- Carries the main cable socket of a robot arm and closes the lower opening in the rear of its base.
- Datum: the base's centre line and the floor.
- Base face: 122 wide, starting 10 above the floor. Opening 88 wide, from 28 to 82 high. M4 threads at ±50, heights 21 and 80.
- A neighbouring cover begins at height 87.25.
- Rubber seal 1 thick, pressed to 0.8.
- Socket centred at height 52: cut-out 86 × 35, M4 screws on 103 × 32, flange 6 thick and 113 × 43 outside.
- An M4 earth point is needed inside, at 30 to the side and height 77.
- The plug is pushed and pulled by hand; allow 200 N. The plate comes off with the socket for service.
- Workshop dust and oil mist. 400 a year.

The plate has to seal, carry the socket and hold the threads for its screws. I cut it from 4 mm S235 by laser. Four millimetres gives an M4 thread 4 / 0.7 = 5.7 turns, so the socket and earth screws need no loose nuts behind the plate. An M4×10 through the 6 mm socket flange ends flush at the back.

The outline is 114 wide and runs from 14 to 86.75 high. It laps the opening by 13 at the sides, 14 below and 4.75 above, and leaves a 0.5 gap to the next cover. The four fixing holes are 4.5 across. The cut-out and these holes come straight off the laser; the five M4 threads are drilled and tapped in a jig. Paint protects the steel, with threads and earth point masked so that the earth lug meets bare metal.

The model, in FreeCAD:

```python
"""Connector plate, drawn flat: y is the height over the floor, and z = 0 is the inner face. Comes off with the connector, on the slack of its cables."""

import FreeCAD as App
import Part
from FreeCAD import Vector

CLEARANCE = {2: 2.4, 3: 3.4, 4: 4.5, 5: 5.5, 6: 6.6}
BOX_WIDTH = 122
BOX_BOTTOM = 10
CONNECTOR_PLATE, PLATE_INSET, PLATE_JOINT = 4, 4, 87
PLATE_SCREWS = [(s * 50, z) for s in (-1, 1) for z in (21, 80)]
CONNECTOR_Z = 52
CONNECTOR_CUT = (86, 35)
CONNECTOR_SCREWS = (103, 32)
EARTH = (30, 77)


def grid(size, centre=(0, 0)):
    return [(centre[0] + a * size[0] / 2, centre[1] + b * size[1] / 2) for a, b in ((1, 1), (-1, 1), (-1, -1), (1, -1))]


def oblong(size, corner, centre=(0, 0)):
    """A block as thick as the plate, with its upright edges rounded."""
    box = Part.makeBox(size[0], size[1], CONNECTOR_PLATE, Vector(centre[0] - size[0] / 2, centre[1] - size[1] / 2, 0))
    upright = [e for e in box.Edges if e.BoundBox.ZLength > CONNECTOR_PLATE / 2]
    return box.makeFillet(corner, upright)


def discs(d, spots):
    return [Part.makeCylinder(d / 2, CONNECTOR_PLATE, Vector(x, y, 0)) for x, y in spots]


def screw_holes(spots, m):
    return discs(CLEARANCE[m], spots)


def connector_outline():
    half = BOX_WIDTH / 2 - PLATE_INSET
    bottom, top = BOX_BOTTOM + PLATE_INSET, PLATE_JOINT - 0.25
    return oblong((2 * half, top - bottom), 3, (0, (bottom + top) / 2))


# M4 threads, right through the plate
CONNECTOR_PLATE_HOLES = {
    "connector": discs(4, grid(CONNECTOR_SCREWS, (0, CONNECTOR_Z))),
    "earth": discs(4, [EARTH]),
}


def connector_blank():
    return connector_outline().cut([oblong(CONNECTOR_CUT, 2, (0, CONNECTOR_Z)), *screw_holes(PLATE_SCREWS, 4)])


panel = connector_blank()
for holes in CONNECTOR_PLATE_HOLES.values():
    panel = panel.cut(holes)

result = panel
Part.show(result)
```
